Two identical bars hold a plastic instrument housing down on a steriliser's deck, out of sight. Design the bar.

Datum: deck top, middle of the housing's width. The housing is ABS, 120 mm wide inside at deck level, and both side walls lean inward by 5°. Its rim stands 1.4 mm above the deck, on squeezed foam tape. The bar spans from wall to wall and joins them to the deck. The deck is 1.2 mm steel; where the bar lies it is a bridge 24 mm wide between two openings, with 4.8 mm holes 35 mm to either side of the middle. It can be reached from below. Instruments leave 23 mm free in front of the bar's centreline and behind it, and 40 mm above the deck.

Someone may pull up the housing's front end with 120 N. That end is 311 mm from the rear bar and the bars are 200 mm apart, so the front bar sees 120 × 311 / 200 = 187 N.

It is dry in there. 1,200 a year.

The bar has to grip two plastic walls without a screw showing outside, so I glue it in and screw it from below. ABS bonds well to an ABS housing. A plain bar needs no mould: it is sawn from stock and drilled.

It is 119.8 mm long at the deck, which leaves 0.1 mm for glue at each end. The ends are sawn at 5° to lie flat on the leaning walls; square ends would touch only along an edge.

The section is 15 × 15 mm, and sits on the 24 mm bridge with 4.5 mm to spare each side. The bar is glued in with its foot 1.4 mm below the housing's rim, so that it reaches the deck. The walls cover the other 13.6 mm of its height: each end gives 13.6 × 15 = 204 mm² of glue, so 187 N makes 187 / 408 = 0.46 MPa. Half that load, 25 mm outside a screw, bends the bar at the hole with 94 × 25 / 435 = 5 MPa, which is little for ABS.

Two 3.4 mm holes, 70 mm apart, take 4.2 mm tapping screws that come up through the deck.

The model, in CadQuery:

```python
"""Cleat."""

from math import radians, tan
import cadquery as cq

PILOT = 3.4
CONSOLE_SIZE = (126, 428)
CONSOLE_DRAFT = 5
CONSOLE_T = 3
CLEAT = 15
CLEAT_SCREWS = (-35, 35)
CLEAT_L = CONSOLE_SIZE[0] - 2 * CONSOLE_T - 0.2

half, lean = CLEAT_L / 2, CLEAT * tan(radians(CONSOLE_DRAFT))
cleat = (
    cq.Workplane("XZ")
    .polyline([(-half, 0), (half, 0), (half - lean, CLEAT), (lean - half, CLEAT)])
    .close()
    .extrude(CLEAT / 2, both=True)
    .faces(">Z")
    .workplane(origin=(0, 0, CLEAT))
    .pushPoints([(x, 0) for x in CLEAT_SCREWS])
    .hole(PILOT)
)

result = cleat
```
